In a small pneumatic tape cutter, this part links three things. The air cylinder's 10 mm piston rod has an M6 thread in its end and pushes with 147 N over a 10 mm stroke. An 8 mm guide rod, fixed to this part, runs parallel to it, 16 mm further forward and 19 mm lower. A 4 mm steel pin points forward, 2 mm above the piston's axis, and drives the blade. The blade is 5.3 mm thick, and its back face is 22.7 mm in front of that axis. The table's surface lies 29 mm below the axis, and along the stroke 20 mm is free for this part. Lint and tape dust are about. 300 a year are needed.

All three connections can sit in one flat plate across the stroke. I mill it from aluminium 6061, 8 mm thick, and paint it black.

Its front edge is 22 mm ahead of the piston's axis, 0.7 mm clear of the blade. The underside is 26 mm below the axis and so 3 mm above the table. The lower rear corner, which carries nothing, is cut away.

The blade pushes back 25 mm off the piston's axis, so the plate is bent by 147 × 25 = 3.7 N·m. Across the 6.6 mm screw hole, where about 15 mm of height is left, that is 23 MPa.

The guide rod gets a reamed 8 mm bore for retaining compound, with 2 mm of metal in front of it. The pin is pressed into a reamed hole 7 mm deep in the front edge, in the middle of the thickness, with 2 mm of wall on each side.

CAD program (CadQuery, mm):

```python
"""Blade carrier. x runs to the rear, y up, and z along the stroke towards the air cylinder; the piston's axis is at x = 75, y = 164."""

import cadquery as cq

DOWEL = 0.02
CLEAR = {2: 2.4, 3: 3.4, 4: 4.5, 5: 5.5, 6: 6.6, 8: 9}
BAR = 8
HOLDER_T = 8
CUTTER = (75, 164)
CUTTER_ROD = (59, 145)
CARRIER_X = 44
CARRIER_FRONT = 53
BLADE_PIN = (CARRIER_X + HOLDER_T / 2, 166)

carrier = (
    cq.Workplane("XY")
    .polyline([(CARRIER_FRONT, 138), (65, 138), (83, 160), (83, 172), (CARRIER_FRONT, 172)])
    .close()
    .extrude(HOLDER_T)
    .edges("|Z and (not <X)")
    .fillet(3)
    .edges("|Z and <X")
    .fillet(2)
)

# drill
carrier = carrier.faces(">Z").workplane(origin=(0, 0, 0)).pushPoints([CUTTER]).hole(CLEAR[6])

# ream
carrier = carrier.faces(">Z").workplane(origin=(0, 0, 0)).pushPoints([CUTTER_ROD]).hole(BAR)
blade_pin_hole = (
    cq.Workplane("YZ", origin=(CARRIER_FRONT, BLADE_PIN[1], HOLDER_T / 2))
    .circle((4 - DOWEL) / 2)
    .extrude(7)
)

result = carrier.cut(blade_pin_hole)
```
